A safety pin keeps a 20 kg weight from falling out of its upright guide tube. The crew pushes the pin in from outside the hull, often without seeing the hole, so it needs leading to the guide. Datum: the guide's axis. The guide is 6061 aluminium tube, 180 mm outside and 155 mm inside, and may be bored to suit. The pin is 12 mm in diameter and crosses the guide on a level line through its axis; its 18 mm shoulder must stop 155 mm from the axis. Nothing may stand into the guide's bore. At three times its weight the load on the pin is 590 N, shared by both sides of the guide. Sea water and sand get in. Two a year.

A short tube is all that the job needs, sawn from stock. It is 6061, like the guide, so that it can be welded in.

The bore is 13 mm, 1 mm over the pin, so that sand doesn't jam it. With 22 mm outside, the wall is 4.5 mm and the end gives the pin's 18 mm shoulder a full seat.

The length is 155 − 77.5 = 77.5 mm: from the shoulder's stop through the guide's wall to its inner face. The square end finishes level with the bore at its middle and just behind it at the sides, so the weight can't catch on it. About 300 N on this side is little for such a wall.

The part in FreeCAD (millimetres):

```python
"""Pin sleeve. Leads the safety pin from the skin to the guide.

z runs along the pin, outward from the guide; z = 0 is the outer end, where the pin's shoulder stops, 155 from the guide's axis.
"""

import FreeCAD as App
import Part
from FreeCAD import Vector

GUIDE_D = 180
GUIDE_WALL = 12.5
SAFETY_BORE = 13
SAFETY_SLEEVE_D = 22
SAFETY_Y = 155

SAFETY_SLEEVE_L = SAFETY_Y - GUIDE_D / 2 + GUIDE_WALL
bore = SAFETY_BORE
d = SAFETY_SLEEVE_D
z0 = -SAFETY_SLEEVE_L
z1 = 0

outer = Part.makeCylinder(d / 2, z1 - z0, Vector(0, 0, z0))
inner = Part.makeCylinder(bore / 2, z1 - z0, Vector(0, 0, z0))

result = outer.cut(inner)
Part.show(result)
```
